- A plain slide has bearings held by M4 screws. This piece sits on the screw and sets the distance between a bearing's shoulder and the part it is fastened to.
- Distance to fill: 3.0 mm.
- One face also guides a zinc-plated steel web that slides past it. The web has a 6.35 mm wide slot, centred on the screw.
- The bearing's shoulder is 14 mm long and 6.05 mm wide. The opposite seat has a 5 mm screw hole.
- Room: 15 mm diameter around the screw.
- The screw clamps with about 2 kN.
- Greased, indoor, dusty; about 1,000 strokes.
- Twelve in each product, four of them stacked away from the web; 36,000 a year.

This is a clamped washer whose rim also guides a sliding steel web. Brass C260 runs against zinc-plated steel without rusting, and it blanks well from strip.

The thickness is the 3 mm asked for. The outside diameter is 11 mm. Centred on a 6.35 mm slot, that leaves 2.3 mm of rim bearing on the web at each side, and it stays well inside the 15 mm of room. The 4.3 mm bore passes the M4 screw and keeps the piece centred.

The narrow shoulder covers only about 48 mm² of the ring, so a 2 kN clamp load gives about 41 MPa there.

The rim is 3.35 mm wide, a little more than the thickness, which suits a two-station piercing and blanking die. Tumbling takes off the burr that would otherwise scrape the web.

The part in FreeCAD (millimetres):

```python
"""Spacer."""

import FreeCAD as App
import Part
from FreeCAD import Vector

SPACER_D, SPACER_BORE, SPACER_T = 11, 4.3, 3

body = Part.makeCylinder(SPACER_D / 2, SPACER_T)
bore = Part.makeCylinder(SPACER_BORE / 2, SPACER_T)

result = body.cut(bore)
Part.show(result)
```
